Please design the ring that joins a servo to the back of a shoulder reducer and keeps the two in line.

The reducer's back face is z = 0. It has a recess 100 mm across and 4 mm deep, and four M5 threads, 10 mm deep, on a 122 mm circle. Its input hub, 40 mm across, stands out 16 mm. The hub's 19 mm keyed bore is 26 mm deep.

The servo has an 80 mm square flange, a pilot 70 mm across and 2.5 mm high, four 6.6 mm holes on a 90 mm circle, and a shaft 32 mm long. At least 20 mm of shaft should sit in the hub.

The servo weighs 3.1 kg, hangs level and reacts 7 N m at peak. Reducer, ring and servo go in together through a 140 mm bore. Twenty a year.

Alignment matters most here, so the part is a body of revolution: turned from 6061-T6, drilled in a jig and anodised. A 99.96 mm spigot, 3 mm high, enters the reducer's recess, and a 70 mm bore takes the servo's pilot.

The servo face stands 24 mm off the reducer. The hub takes 16 mm of that and the pilot 2.5, which leaves 5.5 mm clear. The shaft then sits 32 − (24 − 16) = 24 mm deep in the hub.

The flange is 136 mm across, so it passes the 140 mm bore, and 10 mm thick under the four M5 screws. Behind it the body steps down to 106 mm. That makes room for the screw heads and still leaves 5 mm of wall outside the servo's M6 threads, which are 14 mm deep. The M5 holes lie beside the servo's flat sides, where a key can reach them.

The part in build123d (millimetres):

```python
"""J2 motor adapter."""

import math
from collections import namedtuple
from build123d import *

PILOT = 3  # height of the spigot that centres the ring in the reducer's recess
SPIGOT_PLAY = 0.04
PITCH = {2.5: 0.45, 3: 0.5, 4: 0.7, 5: 0.8, 6: 1, 8: 1.25, 10: 1.5, 12: 1.75, 16: 2}
CLEARANCE = {2.5: 2.9, 3: 3.4, 4: 4.5, 5: 5.5, 6: 6.6, 8: 9, 10: 11}
COUNTERBORE = {2.5: 5.5, 3: 6.5, 4: 8, 5: 10, 6: 11, 8: 15, 10: 18}
WAYS = {"+X": (1, 0, 0), "-X": (-1, 0, 0), "+Y": (0, 1, 0), "-Y": (0, -1, 0), "+Z": (0, 0, 1), "-Z": (0, 0, -1)}
Holes = namedtuple("Holes", "way level spots d depth kind screw sink frame", defaults=(0, 0, Location()))


def sin(angle):
    return math.sin(math.radians(angle))


def cos(angle):
    return math.cos(math.radians(angle))


def point(axis, level, spot):
    u, v = spot
    return {"X": (level, u, v), "Y": (u, level, v), "Z": (u, v, level)}[axis[-1]]


def sense(way):
    return 1 if way[0] == "+" else -1


def polar(r, angle, centre=(0, 0)):
    return centre[0] + r * cos(angle), centre[1] + r * sin(angle)


def ring(d, count, start=0, centre=(0, 0)):
    return [polar(d / 2, start + 360 * k / count, centre) for k in range(count)]


def lathe(profile, at=Plane.XY, mode=Mode.ADD):
    """Revolves a profile of (diameter, z) about the z of a plane."""
    face = Face(Wire.make_polygon([at.from_local_coords((d / 2, 0, z)) for d, z in profile]))
    return revolve(face, Axis(at.origin, at.z_dir), mode=mode)


def tapped(way, level, spots, screw, depth, through=False, frame=Location()):
    return Holes(way, level, spots, screw, depth, "tapped through" if through else "tapped", screw, 0, frame)


def clear(way, level, spots, screw, depth, sink=0, frame=Location()):
    """Clearance holes right through, counterbored by sink."""
    return Holes(way, level, spots, CLEARANCE[screw], depth, "through", screw, sink, frame)


def mouths(holes, below=0):
    """A place at the mouth of each hole, with z pointing out of it."""
    level = holes.level - sense(holes.way) * below
    return [holes.frame * Plane(point(holes.way, level, spot), z_dir=WAYS[holes.way]).location for spot in holes.spots]


def tap_drill(screw):
    return round(screw - PITCH[screw] + 0.01, 1 if screw > 3 else 2) if screw > 3 else screw - PITCH[screw]


def drilled_depth(holes):
    return holes.depth + 3 * PITCH[holes.screw] if holes.kind == "tapped" else holes.depth


def drill(rows, pilots=True):
    """Makes rows of holes. A blind thread has its tap drill 3 pitches deeper."""
    for holes in rows:
        with Locations(*mouths(holes)):
            if holes.sink:
                CounterBoreHole(holes.d / 2, COUNTERBORE[holes.screw] / 2, holes.sink, holes.depth)
            else:
                Hole(holes.d / 2, holes.depth)
            if holes.kind == "tapped" and pilots:
                Hole(tap_drill(holes.screw) / 2, drilled_depth(holes))
        if holes.kind == "blind":  # the drill's point
            with Locations(*mouths(holes, holes.depth)):
                Cone(0, holes.d / 2, 0.3 * holes.d, align=(Align.CENTER, Align.CENTER, Align.MAX), mode=Mode.SUBTRACT)


Servo = namedtuple("Servo", "name square length flange pilot pcd count screw shaft reach key grams")
SERVO_750 = Servo("750 W, 2.4 N m, 6000 rpm, with 2.4 N m brake", 80, 115, 8, 70, 90, 4, 6, 19, 32, 6, (2500, 600))


def servo_spots(servo, centre=(0, 0), turn=0):
    return ring(servo.pcd, servo.count, 45 + turn, centre)


ADAPTER_D, ADAPTER_L, ADAPTER_PCD, ADAPTER_PILOT = 136, 24, 122, 100
ADAPTER_SPIGOT = ADAPTER_PILOT - SPIGOT_PLAY
ADAPTER_PROFILE = [(SERVO_750.pilot + 1, -ADAPTER_L), (SERVO_750.pilot, 0.5 - ADAPTER_L), (SERVO_750.pilot, PILOT), (ADAPTER_SPIGOT - 1, PILOT), (ADAPTER_SPIGOT, PILOT - 0.5), (ADAPTER_SPIGOT, 0),
                   (ADAPTER_D - 1, 0), (ADAPTER_D, -0.5), (ADAPTER_D, -10), (106, -10), (106, -ADAPTER_L)]
ADAPTER_HOLES = [clear("-Z", -10, ring(ADAPTER_PCD, 4), 5, 10), tapped("-Z", -ADAPTER_L, servo_spots(SERVO_750), 6, 14)]

with BuildPart() as adapter:
    lathe(ADAPTER_PROFILE)
    drill(ADAPTER_HOLES)

result = adapter.part
```
